Each rotor of a 60 g toy quadcopter needs an outer guard that keeps its blades off a wall in a 0.5 m/s bump, and on which the craft also stands upside down. With x outward from the motor's axis and z from the floor, in mm, the motor pod (10.7 across, top at z 16) has a T-shaped socket open at the top, z 6 to 11.4, its crossbar 4.2 wide at x 5.7 to 7.3 and its stem 1.7 wide, open at x 8.6; ribs 1.4 thick at x 2.9 reach y ±6.5, with free undersides at z 7.4. The propeller is 55 in diameter, its blades lie between z 26.4 and 30.6 and its hub ends at z 31.3; nothing may pass 42 from the axis toward the craft's sides or z 40, moulds may have two slides, and 200,000 are needed a year.

A bump must be stopped before the band reaches the blades. With 5.5 mm between band and tips, the guard needs 0.06 × 0.5² / 0.0055² = 500 N/m, or 0.5 N/mm. I estimate 0.8 at the bumper, to be tested. PA6 is chosen because it bends far and springs back.

The band is 1.15 mm thick and 2.9 mm high, over 137° of the outer side. A bumper takes the first contact when a corner hits the wall, and a tab up to z 35 keeps the hub 3.7 mm off the floor when inverted. Two spokes, 2.4 mm wide, spread in a V below the blades and turn up at a knee. Each knee has an oval window, which takes one slide.

The T tongue is pressed down into the socket, with a crush rib on each edge. Claws reach round the pod's ribs, and their hooks snap under them. A hook leg 0.9 mm thick and 5.55 mm long bends 0.45 mm: 1.5 × 0.9 × 0.45 / 5.55² = 2% strain, which nylon takes.

CAD program (build123d, mm):

```python
"""Guard, about its motor's axis, with z from the floor. It is drawn with x outward; the finished piece is then turned 45 degrees about z."""

import functools
import math
from build123d import *

DRAFT = 1.5
SLOPE = math.tan(math.radians(DRAFT))
PLAY = 0.1  # between mouldings that lie in one another
SOCKET_OUT, SOCKET_W, SOCKET_Z0, SOCKET_Z1 = 8.6, 6.8, 6, 11.4
TONGUE_IN, TONGUE_OUT, TONGUE_W, TONGUE_RIB_W = 5.7, 7.3, 4.2, 1.7
TONGUE_PRESS, TONGUE_TAPER, TONGUE_CRUSH = 0.02, 0.08, 0.12  # a side; the last is a crush rib on each edge
WING_X, WING_T, WING_OUT, WING_Z0 = 2.9, 1.4, 6.5, 7.4  # a rib on each side of the pod, for the guard's claws
GUARD_TURN = 45  # turns the finished piece about z, which lays its knees' windows along x and y
GUARD_R, GUARD_T, GUARD_FLARE, GUARD_ARC = 34.3, 1.15, 3, 137
GUARD_Z0, GUARD_Z1, GUARD_TIP_Z0 = 28.6, 31.5, 29.4
TAB_TOP_Z, TAB_ARC, TAB_FOOT_ARC = 35, 18, 24
BUMPER_R, BUMPER_Z0, BUMPER_ARC, BUMPER_FOOT_ARC = 35.6, 30, 28, 38
SPOKE_ROOT, SPOKE_ANGLE, SPOKE_LEAN = (6.3, 4.3), 51.3, 3
SPOKE_Z0, SPOKE_ROOT_TOP, KNEE = 14, (-0.5, 17.2), (19.4, 18)
SPOKE_W, HEEL, TOE, BRACE_TOP, BRACE_BELT_Z = 2.4, (21.2, SPOKE_Z0), (26.3, 19.1), (24.4, 24), 21.4
SPOKE = ((-0.5, SPOKE_Z0), HEEL, TOE, (26.5, GUARD_Z0 + 0.3), (25.8, GUARD_Z0 + 0.3), BRACE_TOP, KNEE, SPOKE_ROOT_TOP)
KNEE_R = 2
KNEE_WINDOW_AT, KNEE_WINDOW, KNEE_WINDOW_ANGLE = (22.8, 18.8), (5.2, 1.5), 47.5
POST_ANGLE, POST_Z0, POST_FOOT_W, POST_NECK_Z, POST_FLARE_W = 48.5, 20.3, 2.6, 24.6, 12
BRIDGE_IN, BRIDGE_OUT, BRIDGE_Z0, BRIDGE_Z1 = 5.6, 7.8, 12.8, 17.3
BRIDGE = ((BRIDGE_OUT, 4.6), (5.6, 6.2), (3.8, 5.2), (3.8, 3.5))
BRIDGE_BELT_Z = SPOKE_Z0 + 0.3
CLAW_IN, CLAW_OUT, CLAW_BACK, CLAW_TOP_Z = WING_OUT + 0.2, 7.7, 1, 16.2  # each ear reaches round a wing of the pod
CLAW = ((7, 4), (7, 5.6), (4.9, CLAW_OUT), (1.7, CLAW_OUT), (CLAW_BACK, 7), (CLAW_BACK, 4))
HOOK_T, HOOK_BARB, HOOK_Z, HOOK_TIP_W = 0.9, 0.45, WING_Z0 - 0.15, 1  # hangs from the claw and snaps under the wing


def polar(radius, angle):
    return radius * math.cos(math.radians(angle)), radius * math.sin(math.radians(angle))


def both_ears(bodies):
    """On both sides of a motor's diagonal."""
    return [*bodies, *(body.mirror(Plane.XZ) for body in bodies)]


def tapered(sketch, z0, z1, lean=DRAFT):
    """The sketch at z0, drawn to z1 and narrowing on its way."""
    with BuildPart() as body:
        extrude(sketch.face().moved(Location((0, 0, z0))), amount=z1 - z0, dir=(0, 0, 1))
        if lean:
            draft(body.faces().sort_by(Axis.Z)[1:-1], Plane((0, 0, z0), z_dir=(0, 0, z1 - z0)), lean)
    return body.part


def polygon(points):
    with BuildSketch() as outline:
        Polygon(*points, align=None)
    return outline.sketch


def prism(plane, points, start, end):
    """A polygon on a plane, drawn along its normal from start to end."""
    with BuildPart() as body:
        with BuildSketch(plane.offset(start)):
            Polygon(*points, align=None)
        extrude(amount=end - start, dir=plane.z_dir)
    return body.part


def ruled(sections):
    """A bar through polygons of (x, y, z)."""
    return Solid.make_loft([Wire.make_polygon(points) for points in sections], ruled=True)


def turned(profile):
    """A body of revolution about z from (radius, z) corners."""
    with BuildPart() as body:
        with BuildSketch(Plane.XZ):
            Polygon(*profile, align=None)
        revolve(axis=Axis.Z)
    return body.part


def tongue_section(grow, out):
    """The T by which a guard sits in its socket."""
    half, rib = TONGUE_W / 2 + grow, TONGUE_RIB_W / 2 + grow
    right = [(TONGUE_IN - grow, half), (TONGUE_OUT + grow, half), (TONGUE_OUT + grow, rib), (out, rib)]
    return right + [(x, -y) for x, y in right[::-1]]


def tongue(levels):
    """Through (z, growth a side, reach of the rib)."""
    return ruled([[(x, y, z) for x, y in tongue_section(grow, out)] for z, grow, out in levels])


def across_claw(levels):
    """A bar on the line of a pod's wing, through (z, width, from y, to y)."""
    return ruled([[(WING_X - w / 2, y0, z), (WING_X + w / 2, y0, z), (WING_X + w / 2, y1, z), (WING_X - w / 2, y1, z)] for z, w, y0, y1 in levels])


def band_radius(z):
    """The inside of the guard's band, which flares upward."""
    return GUARD_R - GUARD_T + (z - GUARD_Z1) * math.tan(math.radians(GUARD_FLARE))


def spoke_plane():
    """The left spoke's middle plane, facing the other spoke. It leans, which gives both sides of the spoke their draft."""
    way = Vector(*polar(1, SPOKE_ANGLE), 0)
    upright = Plane((*SPOKE_ROOT, 0), x_dir=way, z_dir=way.cross(Vector(0, 0, 1)))
    return Plane(upright.location * Location((0, SPOKE_Z0, -0.2), (-SPOKE_LEAN, 0, 0)) * Location((0, -SPOKE_Z0, 0)))


def knee_window(grow=0.0, reach=SPOKE_W):
    """Level through the left knee, square to the right one's, narrowing inward."""
    (length, width), way = KNEE_WINDOW, Vector(*polar(1, GUARD_TURN), 0)
    plane = Plane(spoke_plane().from_local_coords((*KNEE_WINDOW_AT, 0)), x_dir=way, z_dir=way.cross(Vector(0, 0, 1)))
    with BuildPart() as window:
        for at in (-reach, SPOKE_W):
            more = 2 * (grow - at * SLOPE)
            with BuildSketch(plane.offset(at)):
                SlotOverall(length + more, width + more, rotation=KNEE_WINDOW_ANGLE)
        loft(ruled=True)
    return window.part


def spoke():
    with BuildPart() as bar:
        with BuildSketch(spoke_plane()) as side:
            Polygon(*SPOKE, align=None)
            fillet([v for v in side.vertices() if any(math.dist((v.X, v.Y), corner) < 0.01 for corner in (HEEL, TOE, BRACE_TOP, KNEE))], KNEE_R)
        extrude(amount=SPOKE_W / 2, both=True)
        # above the knee its outer side draws in
        rise, outer = GUARD_Z1 - BRACE_BELT_Z, -SPOKE_W / 2
        wedge = [(BRACE_BELT_Z, outer), (GUARD_Z1, outer + rise * math.tan(math.radians(SPOKE_LEAN + 1))), (GUARD_Z1, outer - 1)]
        add(ruled([[spoke_plane().from_local_coords((at, *corner)) for corner in wedge] for at in (KNEE[0], GUARD_R)]), mode=Mode.SUBTRACT)
    return bar.part


def claw_notch(grow=0.0):
    """The room for a pod's wing, down to the hook's barb."""
    width = WING_T + 2 * PLAY
    return across_claw([(HOOK_Z - grow, HOOK_TIP_W + 2 * grow, 4.3, CLAW_IN - 0.1 + grow), (BRIDGE_Z0, width + 2 * grow, 3.9, CLAW_IN + grow),
                        (BRIDGE_Z1, width + 0.08 + 20 * grow, 3.6, CLAW_IN + 0.05 + grow)])


def hook():
    inner, outer = CLAW_IN - 0.1, CLAW_IN - 0.1 + HOOK_T
    leg = across_claw([(HOOK_Z, HOOK_TIP_W, inner, outer), (BRIDGE_Z0, WING_T + 2 * PLAY, CLAW_IN, outer + 0.1)])
    barb = across_claw([(SOCKET_Z0, HOOK_TIP_W - 0.1, inner + 0.2, outer - 0.05), (HOOK_Z - 0.25, HOOK_TIP_W, WING_OUT - HOOK_BARB, outer), (HOOK_Z, HOOK_TIP_W, WING_OUT - HOOK_BARB, outer)])
    return [leg, barb]


def facing(angle):
    """An upright plane through the motor's axis whose normal points outward at that angle."""
    return Plane((0, 0, 0), x_dir=(*polar(1, angle + 90), 0), z_dir=(*polar(1, angle), 0))


def guard_elevation():
    """What is left of the guard's hoop: the band with tapering tips, two flaring posts and the tab that it stands on when inverted."""
    width = lambda arc: GUARD_R * math.sin(math.radians(arc / 2))
    foot, flare = POST_FOOT_W / 2, POST_FLARE_W / 2
    with BuildPart() as kept:
        add(prism(Plane.XY, [(0, 0), *(polar(50, GUARD_ARC * k / 4) for k in range(-2, 3))], GUARD_Z0, GUARD_Z1))
        for side in (1, -1):
            add(prism(facing(side * GUARD_ARC / 2), [(-side * 6, GUARD_Z0 - 0.1), (side, GUARD_Z0 - 0.1), (side, GUARD_TIP_Z0)], 20, 40), mode=Mode.SUBTRACT)
            with BuildSketch(facing(side * POST_ANGLE).offset(28)):
                with BuildLine():
                    Polyline((-foot - 0.2, POST_NECK_Z), (-foot, POST_Z0), (foot, POST_Z0), (foot + 0.2, POST_NECK_Z))
                    RadiusArc((foot + 0.2, POST_NECK_Z), (flare, GUARD_Z0 + 0.1), 5.5)
                    Polyline((flare, GUARD_Z0 + 0.1), (flare, GUARD_Z0 + 1), (-flare, GUARD_Z0 + 1), (-flare, GUARD_Z0 + 0.1))
                    RadiusArc((-flare, GUARD_Z0 + 0.1), (-foot - 0.2, POST_NECK_Z), 5.5)
                make_face()
            extrude(amount=8)
        add(prism(facing(0), [(-width(TAB_FOOT_ARC), GUARD_Z1), (width(TAB_FOOT_ARC), GUARD_Z1), (width(TAB_ARC), TAB_TOP_Z), (-width(TAB_ARC), TAB_TOP_Z)], 28, 38))
    return kept.part


@functools.cache
def make_guard():
    low, high = POST_Z0 - 1, TAB_TOP_Z + 1
    with BuildPart() as guard:
        add(turned([(band_radius(low), low), (band_radius(low) + GUARD_T, low), (GUARD_R, GUARD_Z1), (GUARD_R - 0.1, high), (band_radius(high), high)]).rotate(Axis.Z, 180))
        add(guard_elevation(), mode=Mode.INTERSECT)
        # bumper outside the tab
        with BuildSketch(Plane.XY.offset(BUMPER_Z0)):
            with BuildLine():
                inner, tip, foot = GUARD_R - 0.5, BUMPER_ARC / 2, BUMPER_FOOT_ARC / 2 + 1.5
                ThreePointArc(polar(BUMPER_R, -tip), (BUMPER_R, 0), polar(BUMPER_R, tip))
                Line(polar(BUMPER_R, tip), polar(inner, foot))
                ThreePointArc(polar(inner, foot), (inner, 0), polar(inner, -foot))
                Line(polar(inner, -foot), polar(BUMPER_R, -tip))
            make_face()
        extrude(amount=GUARD_Z1 - BUMPER_Z0)
        # spokes with their open knees
        add(both_ears([spoke()]))
        add(both_ears([knee_window()]), mode=Mode.SUBTRACT)
        # bridge round the pod, with a claw and a hook at each end
        for outline, top in ((BRIDGE, BRIDGE_Z1), (CLAW, CLAW_TOP_Z)):
            for z in (BRIDGE_Z0, top):
                add(tapered(polygon([*outline, *((x, -y) for x, y in outline[::-1])]), BRIDGE_BELT_Z, z))
        add(turned([(0, BRIDGE_Z0), (BRIDGE_IN + 0.04, BRIDGE_Z0), (BRIDGE_IN, BRIDGE_BELT_Z), (BRIDGE_IN + 0.08, BRIDGE_Z1), (0, BRIDGE_Z1)]).rotate(Axis.Z, 180), mode=Mode.SUBTRACT)
        add(both_ears([claw_notch()]), mode=Mode.SUBTRACT)
        add(both_ears(hook()))
        # shoulder, tongue with its crush ribs, and the tongue's rib running out into the bridge
        half, rib = SOCKET_W / 2 - 0.3, TONGUE_RIB_W / 2 + TONGUE_PRESS
        add(tapered(polygon([(TONGUE_IN - 0.06, -half), (BRIDGE_OUT - 0.1, -half), (BRIDGE_OUT - 0.1, half), (TONGUE_IN - 0.06, half)]), BRIDGE_Z0, SOCKET_Z1))
        add(tongue([(SOCKET_Z0, -0.25, SOCKET_OUT - 0.5), (SOCKET_Z0 + 0.6, TONGUE_PRESS - TONGUE_TAPER, SOCKET_OUT - 0.25),
                    (SOCKET_Z1, TONGUE_PRESS, SOCKET_OUT - 0.15)]))
        edge, middle = TONGUE_W / 2, (TONGUE_IN + TONGUE_OUT) / 2
        for side in (1, -1):
            add(ruled([[(middle - half, side * (edge - 0.2), z), (middle + half, side * (edge - 0.2), z), (middle + 0.05, side * (edge + out), z), (middle - 0.05, side * (edge + out), z)]
                       for z, half, out in ((SOCKET_Z1 - 3, 0.25, -0.08), (SOCKET_Z1 - 1.8, 0.35, TONGUE_CRUSH - 0.02), (SOCKET_Z1, 0.4, TONGUE_CRUSH))]))
        add(ruled([[(TONGUE_OUT, -w, z), (out, -w, z), (out, w, z), (TONGUE_OUT, w, z)]
                   for z, w, out in ((SOCKET_Z1, rib, SOCKET_OUT - 0.15), (BRIDGE_BELT_Z, rib + 0.06, SOCKET_OUT - 0.1), (BRIDGE_Z1 - 1, rib, BRIDGE_OUT - 0.2))]))
    with BuildPart() as squared:
        add(guard.part, rotation=(0, 0, GUARD_TURN))
    return squared.part


result = make_guard()
```
